Close the open rear of a robot's elbow, please. Inside are a motor and a cable loop that moves with every bend.

Datum: the elbow axis; x forward, y left, z up. The housing ends at x −45 in a section 98 mm wide, from z −54 to z 85, with its corners cut by 10 mm below and 20 mm above. It has M4 threads at (y, z) = (±36.5, 56) and (±27, −41.5). A bearing barrel of R58 about the axis is wider than the housing and passes through this plane up to z ±35.

The cable loop reaches about 97 mm from the axis, and the motor is 40 mm wide. As the elbow turns, the upper arm comes as near as 115 mm to the axis, between cheeks at y ±57.5. From the left cheek a stop pin with a buffer of 20 mm diameter stands in to y 50; it is centred 69.5 mm from the axis and sweeps past the housing's rear. 500 a year.

The cover has to lie between the cable loop at 97 mm and the upper arm at 115 mm at every angle. An arc about the elbow axis does this with the same gap throughout: R100 outside, which leaves 15 mm free beyond it, and R97.5 inside, which clears the cables by only 0.5 mm.

It is moulded in ABS with a 2.5 mm wall. The sides carry on the housing's section with its cut corners and draw in by 3 mm over 60 mm, which serves as draft. At the rim the left side, at y 49, passes the stop pin's buffer with only 1 mm to spare. The outer edge is rounded to R6.

The four screws go down deep wells to seats 3.5 mm above the housing, so short screws clamp directly onto it. The lower two wells pass just outside the motor. Where the bearing barrel crosses the joint, each side has a notch of R59.3, which clears the barrel by about 1 mm. The gate is at the rim.

The part in CadQuery (millimetres):

```python
"""Elbow cover. Drawn from the housing's rear face, 45 behind the elbow axis and level with it: x to the right, y up, z rearward."""

import math
import cadquery as cq

DRAFT = 1.2
LEAN = math.tan(math.radians(DRAFT))
CLEAR, HEAD = 4.5, 7  # M4, ISO 4762
COVER_WALL = 2.5
LOW_SEAT = 3.5
BARREL_R = 58
ELBOW_HALF, ELBOW_TOP, ELBOW_BOTTOM, ELBOW_REAR, ELBOW_SWEEP = 49, 85, -54, 45, 100
ELBOW_CORNER, ELBOW_CHAMFERS = 10, (10, 20)
ELBOW_COVER_EDGE = 6
ELBOW_COVER_SCREWS, ELBOW_NOTCH = [(36.5, 56), (-36.5, 56), (-27, -41.5), (27, -41.5)], 35  # the barrel stands through the cover's rim to this height
HEIGHT = 60


def section(z, half, low, high, r, below, above):
    """A link's section, symmetric about the parting and drafted from it: an octagon with chamfers below and above."""
    flank = [(half - below, low), (half, low + below), (half, high - above), (half - above, high)]
    bottom = (0, low - 1.2 * LEAN * (half - below))
    top = (0, high + 1.2 * LEAN * (half - above))
    points = [bottom, *flank, top, *[(-x, y) for x, y in flank[::-1]], bottom]

    outline = cq.Workplane("XY", origin=(0, 0, z)).moveTo(*bottom)
    for before, point, after in zip(points, points[1:], points[2:]):
        if point == top:
            outline = outline.lineTo(*top)
            continue
        corner = cq.Vector(*point)
        u = (cq.Vector(*before) - corner).normalized()
        v = (cq.Vector(*after) - corner).normalized()
        reach = r / math.tan(u.getAngle(v) / 2)
        centre = corner + (u + v) * (r / u.cross(v).Length)
        start, end = corner + u * reach, corner + v * reach
        middle = centre - (u + v).normalized() * r
        outline = outline.lineTo(start.x, start.y).threePointArc((middle.x, middle.y), (end.x, end.y))
    return outline.close().val()


def turned(profile):
    """A body of revolution about z."""
    return cq.Workplane("XZ").polyline(profile).close().revolve(360, (0, 0, 0), (0, 1, 0))


def screw_well(seat, height, wall=0):
    """The drafted well in which a screw's head sits, with the hole under it; with a wall, the boss round both."""
    r, hole = HEAD / 2 + 0.5 + wall, CLEAR / 2
    if wall:
        return turned([(0, 0), (r - seat * LEAN, 0), (r + (height - seat) * LEAN, height), (0, height)])
    return turned([(0, 0), (hole, 0), (hole + seat * LEAN, seat), (r, seat), (r + (height - seat) * LEAN, height), (0, height)])


def elbow_dome(inset=0):
    """The elbow cover's outside, or its room: the housing's section, closed by an arc about the elbow axis."""
    below, above = (c - 0.6 * inset for c in ELBOW_CHAMFERS)
    sections = [
        section(z, ELBOW_HALF - inset - step, ELBOW_BOTTOM + inset + step, ELBOW_TOP - inset - step, ELBOW_CORNER - inset, below, above)
        for z, step in ((0, 0), (HEIGHT, 3))
    ]
    sweep = cq.Workplane("YZ", origin=(0, 0, -ELBOW_REAR)).circle(ELBOW_SWEEP - inset).extrude(60, both=True)
    return (
        cq.Workplane(obj=cq.Solid.makeLoft(sections, True))
        .intersect(sweep)
        .faces("%CYLINDER")
        .edges()
        .fillet(ELBOW_COVER_EDGE - inset)
    )


def elbow_cover_notches():
    half, r = ELBOW_NOTCH + 0.3, BARREL_R + 1.3
    # the flanks run from the rim's corners tangent to the barrel's arc
    rise = 4.5 + ELBOW_REAR
    angle = math.atan2(rise, half) + math.acos(r / math.hypot(half, rise))
    y, z = r * math.cos(angle), r * math.sin(angle) - ELBOW_REAR
    return (
        cq.Workplane("YZ")
        .moveTo(-half - 0.3, 0)
        .lineTo(half + 0.3, 0)
        .lineTo(half, 4.5)
        .lineTo(y, z)
        .threePointArc((0, r - ELBOW_REAR), (-y, z))
        .lineTo(-half, 4.5)
        .close()
        .extrude(ELBOW_HALF + 5, both=True)
    )


boss = screw_well(LOW_SEAT, HEIGHT, 1.5)
well = screw_well(LOW_SEAT, HEIGHT)

room = elbow_dome(COVER_WALL)
for x, y in ELBOW_COVER_SCREWS:
    room = room.cut(boss.translate((x, y, 0)))

cover = elbow_dome().cut(room)
for x, y in ELBOW_COVER_SCREWS:
    cover = cover.cut(well.translate((x, y, 0)))
cover = cover.cut(elbow_cover_notches())

result = cover
```
